This piece closes the top of a microphone shell and steadies the ribbon motor inside. Dimensions are from the centre of its underside; X runs along it.

- It joins two shell rails with a 40 mm bore between them. The rails end 8 mm above the underside, are about 13 mm wide, and have their top edges rounded to 6 mm.
- An M2 countersunk screw comes through each rail, 3 mm up, and reaches in to X = 14.3 mm.
- A rubber collar, 12.6 mm in X by 9.6 mm and 4 mm high, with 2 mm corners, sits flush with the underside at the centre.
- The motor's 9 × 6 mm tongue passes up through the collar to 4 mm and needs 1 mm of free room above.
- Mesh panels seat against the underside along both long edges.
- Load: 4 N sideways. Dry indoor use, magnets nearby.
- 400 a year.

A solid bar ties the two rails together and leaves room for the collar. It is milled from brass C360, which is non-magnetic and taps cleanly, then painted.

The section is 12.9 × 8 mm with 6 mm top edges, to continue the rails' outline. The ends are arcs of 39.9 mm diameter, 0.05 mm short of the bore on each side.

The collar's pocket is 4 mm deep. A smaller one, 10.4 × 7.4 mm, goes 1 mm deeper to free the tongue's tip, and its step backs the collar's rim. The wall beside the collar is 1.2 mm at its thinnest, where the rounded edge comes down, and 3 mm of roof remains at the middle.

Each end is tapped 6.5 mm deep, and the screw uses 5.6 mm of that.

The part in CadQuery (millimetres):

```python
"""Top bar."""

import cadquery as cq

TOP = 244
TIP_R = 6
BAR_W, BAR_H, BAR_D, BAR_SCREW_Z = 12.9, 8, 39.9, 239
PAD = (12.6, 9.6)
PAD_T = 4
POCKET_R = 2
TIP_ROOM, TIP_ROOM_H = (10.4, 7.4), 5  # over the tongue
BAR_TAP = 6.5

bar = (
    cq.Workplane("XY")
    .box(2 * BAR_D, BAR_W, BAR_H, centered=(True, True, False))
    .edges("|X and >Z")
    .fillet(TIP_R)
    .intersect(cq.Workplane("XY").circle(BAR_D / 2).extrude(BAR_H))
)

for size, depth in ((PAD, PAD_T), (TIP_ROOM, TIP_ROOM_H)):
    pocket = cq.Workplane("XY").rect(*size).extrude(depth).edges("|Z").fillet(POCKET_R)
    bar = bar.cut(pocket)

for side in (1, -1):
    end = cq.Workplane("YZ", origin=(side * BAR_D / 2, 0, BAR_SCREW_Z - TOP + BAR_H))
    bar = bar.cut(end.circle(1).extrude(-side * BAR_TAP))
    bar = bar.cut(end.circle(0.8).extrude(-side * (BAR_TAP + 1.5)))

result = bar
```
